Inside the right wing of a 1 m aircraft, something light must hold two thin skins in shape and carry shear between the spar caps. The wing lifts 35 N, centred 200 mm out.

Datum: x aft from the nose; span from the wing's root; z from the chord plane.

- Leading edge x = 241 at the root, 284 at span 390; hinge line x = 477. Outside thickness 26 mm at the root, 23 at the tip; skins 0.35 mm.
- Elevon opening: behind the hinge, span 35–355.
- Spar caps 7 x 0.5 mm, narrowing from span 113 to 2.5 mm at the tip, under both skins at 34% from leading edge to hinge.
- Joiner sleeve, 11 mm, at x = 323, z = 7 at the root, to span 90; pin, 4 mm, at x = 418, z = 1.5, 12 mm deep. Both lie level while the wing rises 2°.
- Servo unit: 60 x 52 mm, centred at x = 374, span 186, let in from below. Its lead comes from the root at x = 382.
- Two 3 x 8 mm dowels in the tip, at x = 344 and 355, z = 5.
- Plywood ribs close the wing's ends, up to span 3 and from span 388.5. Behind the root's, the lead's plug reaches to span 9 between x = 373 and 391, and a screw tab's flange to span 4 between x = 343 and 361.
- 60 a year.

Foam shaped to the skins needs no mould, and a router cuts it from both sides. A solid core would carry much foam that does nothing, so I open it right through and leave a lattice; about four fifths of the plan area ahead of the hinge goes.

What stays has a job. A 5.5 mm strip backs the leading edge, and one of just under 5 mm the hinge line. The spanwise web is 15 to 20 mm wide round the sleeve's 11.1 mm hole and 6 mm beyond it, between the caps. Nine ribs, 2.5 mm thick, support the skins, mostly every 31 to 44 mm. The one wider gap, from span 158 to 214, is the servo's bay.

The caps lie in cuts 7.2 mm wide, which lower the whole edge of the narrow web. Sleeve and pin holes are drilled at 2° to the chord plane, so that they come out level. A 6 mm wide groove from below takes the servo's lead through the inner ribs. Bay corners have a radius of 4.2 mm for the cutter.

CAD program (FreeCAD, mm):

```python
"""Right wing core."""

import math
import FreeCAD as App
import Part
from FreeCAD import Vector

SKIN = 0.35
GLUE = 0.12
PLY = 1.5
ROOT_Y, PANEL, DIHEDRAL, ROOT_GAP = 110, 390, 2, 0.2
LEAD, HINGE_X, TRAIL, EDGE = (241, 284), 477, 527, 0.5
CREST, FLAT, SOLE, HINGE_TOP, HINGE_LOW = 0.34, (0.22, 0.7), 6.6, 2.4, 4.6
WING_TOP = [(0, 0, 0), (0.01, 4, 3.3), (0.035, 7.8, 6.4), (0.08, 12, 9.8), (0.15, 15.9, 13), (0.24, 18.6, 15.2), (CREST, 19.5, 16), (0.48, 18, 14.8),
            (0.62, 14.1, 11.6), (0.76, 9, 7.6), (0.88, 4.9, 4.4), (1, HINGE_TOP, HINGE_TOP)]
WING_CHIN = [(0, 0), (0.01, 2.4), (0.035, 4.1), (0.08, 5.4), (0.15, 6.3), (FLAT[0], SOLE)]
WING_HEEL = [(0.85, 6), (1, HINGE_LOW)]
TIP_DOWELS, DOWEL = [(344, 5), (355, 5)], (3, 8)
ELEVON = (35, 355)
HINGE_GAP = 0.4
CORE_SPAN, CORE_END = (3, PANEL - PLY - 0.1), 506
CORE_RIBS, CORE_RIB, CORE_NOSE, CORE_WEB, CORE_REAR, BAY_R = (33, 64, 96, 127, 158, 214, 258, 302, 346), 2.5, 6, (15, 6), 5, 4.2
CAP = (7, 0.5)
CAP_GLUE = {1: 0.19, -1: 0.03}
JOINER_X, JOINER_Z, JOINER, SLEEVE = 323, 7, (10, 0.5, 400), (11, 0.45)  # 10 mm wing tube and its sleeves: diameter, wall
PIN_X = 418
PIN_Z = 1.5
PIN = (4, 24)
ROOT_PLUG_X = 382
LEAD_WAY = (6, 10)  # groove for the servo's lead


def eased(table, x):
    """The row at x, on smooth curves through the rows of the table."""
    k = max(i for i in range(len(table) - 1) if i == 0 or table[i][0] <= x)
    rate = lambda i, c: (table[i + 1][c] - table[i][c]) / (table[i + 1][0] - table[i][0])

    def slope(i, c):
        if i in (0, len(table) - 1):
            return rate(min(i, len(table) - 2), c)
        before, after = table[i][0] - table[i - 1][0], table[i + 1][0] - table[i][0]
        return (rate(i - 1, c) * after + rate(i, c) * before) / (before + after)

    h = table[k + 1][0] - table[k][0]
    t = (x - table[k][0]) / h
    return [(1 + 2 * t) * (1 - t) ** 2 * table[k][c] + t * (1 - t) ** 2 * h * slope(k, c) + t * t * (3 - 2 * t) * table[k + 1][c] + t * t * (t - 1) * h * slope(k + 1, c) for c in range(1, len(table[0]))]


def between(pair, share):
    return pair[0] + (pair[1] - pair[0]) * share


def slab(x0, x1, y0, y1, z0, z1):
    return Part.makeBox(abs(x1 - x0), abs(y1 - y0), abs(z1 - z0), Vector(min(x0, x1), min(y0, y1), min(z0, z1)))


def bar(start, end, d):
    way = end - start
    return Part.makeCylinder(d / 2, way.Length, start, way)


def rounded(points, radius):
    """A face through these corners."""
    points = [Vector(x, y, 0) for x, y in points]
    corners = []
    for i, p in enumerate(points):
        a = (points[i - 1] - p).normalize()
        b = (points[(i + 1) % len(points)] - p).normalize()
        half = a.getAngle(b) / 2
        reach = radius / math.tan(half)
        middle = p + (a + b).normalize() * (radius / math.sin(half) - radius)
        corners.append((p + a * reach, middle, p + b * reach))
    edges = []
    for before, corner in zip([corners[-1], *corners], corners):
        edges += [Part.LineSegment(before[2], corner[0]).toShape(), Part.Arc(*corner).toShape()]
    return Part.Face(Part.Wire(edges))


def oblong(x0, x1, y0, y1, radius):
    return rounded([(x0, y0), (x1, y0), (x1, y1), (x0, y1)], radius)


def spline(points, start, end, knots):
    """A smooth cubic through the points at these parameters, with the full derivatives at its ends."""
    last = len(points) - 1
    h = [b - a for a, b in zip(knots, knots[1:])]
    rates = [(b - a) * (1 / step) for a, b, step in zip(points, points[1:], h)]
    slopes = [start, *rates[1:], end]
    # the slopes that keep the curvature continuous, by repeated sweeps
    for _ in range(60):
        for i in range(1, last):
            pull = (rates[i - 1] * h[i] + rates[i] * h[i - 1]) * 3
            slopes[i] = (pull - slopes[i - 1] * h[i] - slopes[i + 1] * h[i - 1]) * (0.5 / (h[i - 1] + h[i]))
    poles = [points[0]]
    for i in range(last):
        poles += [points[i] + slopes[i] * (h[i] / 3), points[i + 1] - slopes[i + 1] * (h[i] / 3)]
    poles.append(points[-1])
    curve = Part.BSplineCurve()
    curve.buildFromPolesMultsKnots(poles, [4] + [2] * (last - 1) + [4], knots, False, 3)
    for k in range(2, last + 1):
        curve.removeKnot(k, 1, 1e-7)
    return curve.toShape()


def foil(rows, inset, past=0):
    """One side of an aerofoil, so far under its skin and so much longer. A row: x, height, and "line" if it is reached in a straight line."""
    points, straight = [Vector(row[0], 0, row[1]) for row in rows], [len(row) > 2 for row in rows]
    roots = [math.sqrt(p.x - points[0].x) for p in points]
    table = [(r, p.z) for r, p in zip(roots, points)]
    ways = [Vector(2 * r, 0, (eased(table, r + 0.001)[0] - p.z) / 0.001) for r, p in zip(roots, points)]
    for k in range(1, len(points)):
        if straight[k]:
            run = points[k] - points[k - 1]
            ways[k - 1], ways[k] = [run * (2 * roots[i] / run.x) for i in (k - 1, k)]
    points = [p + Vector(w.z, 0, -w.x).normalize() * inset for p, w in zip(points, ways)]
    points[-1] = points[-1] + ways[-1] * ((rows[-1][0] + past - points[-1].x) / ways[-1].x)
    ends = sorted({0, *(i for k in range(len(points)) if straight[k] for i in (k - 1, k))})
    edges = []
    for a, b in zip(ends, ends[1:]):
        if straight[b]:
            edges.append(Part.LineSegment(points[a], points[b]).toShape())
        else:
            long = roots[b] - roots[a]
            edges.append(spline(points[a:b + 1], ways[a] * long, ways[b] * long, [(r - roots[a]) / long for r in roots[a:b + 1]]))
    return edges


def whole_section(upper, lower, inset, past):
    top = foil(upper, inset, past)
    bottom = [edge.mirror(Vector(0, 0, 0), Vector(0, 0, 1)) for edge in foil(lower, inset, past)]
    ends = [edge.valueAt(edge.LastParameter) for edge in (top[-1], bottom[-1])]
    return Part.Wire([*top, Part.LineSegment(*ends).toShape(), *bottom[::-1]])


def chord_x(span, share):
    return between((between(LEAD, span / PANEL), HINGE_X), share)


def wing_rows(side, span):
    if side > 0:
        rows = [(chord_x(span, f), between(high, span / PANEL)) for f, *high in WING_TOP]
    else:
        rows = [*((chord_x(span, f), h) for f, h in WING_CHIN), (chord_x(span, FLAT[1]), SOLE, "line"), *((chord_x(span, f), h) for f, h in WING_HEEL)]
    return [*rows, (TRAIL, EDGE, "line")]


def wing_section(span, inset, end):
    return whole_section(wing_rows(1, span), wing_rows(-1, span), inset, end - TRAIL).translated(Vector(0, span, 0))


def wing_place():
    return App.Placement(Vector(0, ROOT_Y, 0), App.Rotation(Vector(1, 0, 0), DIHEDRAL))


WING_SLEEVE = JOINER[2] / 2 + 0.3 - ROOT_Y - ROOT_GAP
NOTCH = (HINGE_X - HINGE_GAP, TRAIL + 10, *ELEVON)
NOTCH_R = 1.5


def wing_core_blank():
    return Part.makeLoft([wing_section(span, SKIN + GLUE, CORE_END) for span in CORE_SPAN], True, True)


def wing_bays():
    edges = [CORE_SPAN[0] + 3, *(span + way * CORE_RIB / 2 for span in CORE_RIBS for way in (-1, 1)), CORE_SPAN[1] - 4]
    bays = []
    for inner, outer in zip(edges[::2], edges[1::2]):
        web = CORE_WEB[inner > WING_SLEEVE] / 2
        spar = lambda span: (chord_x(span, CREST) if inner > WING_SLEEVE else JOINER_X) - web
        bays.append([(chord_x(inner, 0) + CORE_NOSE, inner), (spar(inner), inner), (spar(outer), outer), (chord_x(outer, 0) + CORE_NOSE, outer)])
        rear, pin = HINGE_X - CORE_REAR, [(PIN_X - 8, inner - 20), (PIN_X - 8, inner + 9), (HINGE_X - CORE_REAR, inner + 9)]
        root = [(JOINER_X + web, inner - 20), *pin] if inner < CORE_RIBS[0] else [(chord_x(inner, CREST) + web, inner), (rear, inner)]
        bays.append([*root, (rear, outer), (chord_x(outer, CREST) + web, outer)])
    return [rounded(bay, BAY_R) for bay in bays]


def cap_place(side):
    """Where a spar cap lies: z along it, y down."""
    ends = [Vector(chord_x(span, CREST), span, (between(next(row[1:] for row in WING_TOP if row[0] == CREST), span / PANEL) if side > 0 else -SOLE) - side * (SKIN + CAP_GLUE[side] + CAP[1] / 2))
            for span in (CORE_SPAN[0] + 0.5, CORE_SPAN[1])]
    way = (ends[1] - ends[0]).normalize()
    x_dir = Vector(way.y, -way.x, 0).normalize()
    return App.Placement(ends[0], App.Rotation(x_dir, way.cross(x_dir), way, "ZXY"))


CAP_LONG = CORE_SPAN[1] - CORE_SPAN[0]


def wing_core_holes():
    """Start, end and diameter of the holes for sleeve, incidence pin and tip dowels."""
    into = lambda x, y, z: wing_place().inverse().multVec(Vector(x, y, z))
    return [(into(JOINER_X, ROOT_Y + 2, JOINER_Z), into(JOINER_X, JOINER[2] / 2 + 0.4, JOINER_Z), SLEEVE[0] + 0.1),
            (into(PIN_X, ROOT_Y + 2, PIN_Z), into(PIN_X, ROOT_Y + PIN[1] / 2 + 0.5, PIN_Z), PIN[0] + 0.1),
            *((Vector(x, PANEL - 1, z), Vector(x, PANEL - DOWEL[1], z), DOWEL[0] + 0.1) for x, z in TIP_DOWELS)]


LEAD_GROOVE = (ROOT_PLUG_X - LEAD_WAY[0] / 2, ROOT_PLUG_X + LEAD_WAY[0] / 2, CORE_RIBS[0] - 10, CORE_RIBS[4] + 10)

core = wing_core_blank()
for outline in (*wing_bays(), oblong(*NOTCH, NOTCH_R)):
    core = core.cut(outline.translated(Vector(0, 0, -30)).extrude(Vector(0, 0, 60)))
for side in (1, -1):
    cap = slab(-CAP[0] / 2 - 0.1, CAP[0] / 2 + 0.1, side * (CAP[1] / 2 + 0.05), -side * 5, -5, CAP_LONG + 5)
    core = core.cut(cap.transformed(cap_place(side).toMatrix()))
core = core.cut(slab(*LEAD_GROOVE, -10, LEAD_WAY[1] - SOLE))
for hole in wing_core_holes():
    core = core.cut(bar(*hole))

result = core.removeSplitter()
Part.show(result)
```
